The motor that bends a robot's elbow sticks out of its housing, and needs a cap against spatter, dust and knocks. Take the housing's milled end face and the motor axis as the datum.

The face is a ring, 140 mm inside and about 163 mm outside, with four M4 threads 11 mm deep on a 151 mm circle, at 45° to the motor's sides. The motor's tail stands 33 mm proud of the face. It is 80 mm square with relieved corners, and its encoder plug reaches 53 mm from the axis; leave room there for a 5 mm lead. The cap carries no load but a careless hand or a swinging fixture. It is taken off for service on the motor. The arm is painted. 1,500 a year.

A round shell suits the round seat, and it is cast in A356 from a pattern that 1,500 pieces a year will repay. Sand casting asks for walls that fill and sides that leave the mould, so the wall is 4 mm and the side tapers by about 6°.

The cap is 48 mm high. Less its 4 mm top, that leaves 44 mm inside and 11 mm over the motor's tail. Near the plug the inside radius is still about 62 mm, 9 mm more than the plug needs, which is room for the lead.

The flange is 162 mm across, just inside the housing's edge, and 7 mm thick. Four 4.5 mm holes take M4 x 16 screws, which hold by 9 mm of thread. Only the seat is faced. The top edge is rounded by 12 mm, so a knock glances off.

The model, in CadQuery:

```python
"""Elbow cap."""

import math
import cadquery as cq

STOCK = 3  # holes are cut from so far outside the face; the seat itself is cast with 2 to mill off
CLEAR = {3: 3.4, 4: 4.5, 5: 5.5, 6: 6.6, 8: 9, 10: 11, 12: 13.5}

CAP_WALL, CAP_FLANGE_T, CAP_TAPER = 4, 7, 5


def outline(*corners):
    """A polygon; a third number rounds that corner."""
    points = [corner[:2] for corner in corners]
    sketch = cq.Sketch().polygon(points + points[:1])
    for u, v, *radius in corners:
        if radius:
            nearest = cq.selectors.NearestToPointSelector((u, v, 0))
            sketch = sketch.reset().vertices(nearest).fillet(radius[0])
    return sketch.reset()


def cap_blank(d, flange, height):
    """A tapered motor cap, standing on its flange."""
    r, top = d / 2, d / 2 - height * math.tan(math.radians(CAP_TAPER))
    profile = outline(
        (r - CAP_WALL + 1, -2),
        (flange / 2, -2),
        (flange / 2 - 0.5, CAP_FLANGE_T),
        (r, CAP_FLANGE_T, 2),
        (top, height, 12),
        (0, height),
        (0, height - CAP_WALL),
        (top - CAP_WALL, height - CAP_WALL, 12 - CAP_WALL),
    )
    return cq.Workplane("XZ").placeSketch(profile).revolve(360, (0, 0, 0), (0, 1, 0))


def cap_holes(pcd, screw):
    return (
        cq.Workplane("XY", origin=(0, 0, -STOCK))
        .polarArray(pcd / 2, 45, 360, 4)
        .circle(CLEAR[screw] / 2)
        .extrude(STOCK + CAP_FLANGE_T + 2)
    )


ELBOW_CAP_D, ELBOW_CAP_FLANGE, ELBOW_CAP_PCD, ELBOW_CAP_HEIGHT = 136, 162, 151, 48

milled = cq.Workplane("XY").circle(ELBOW_CAP_FLANGE).extrude(-STOCK)

result = (
    cap_blank(ELBOW_CAP_D, ELBOW_CAP_FLANGE, ELBOW_CAP_HEIGHT)
    .cut(milled)
    .cut(cap_holes(ELBOW_CAP_PCD, 4))
)
```
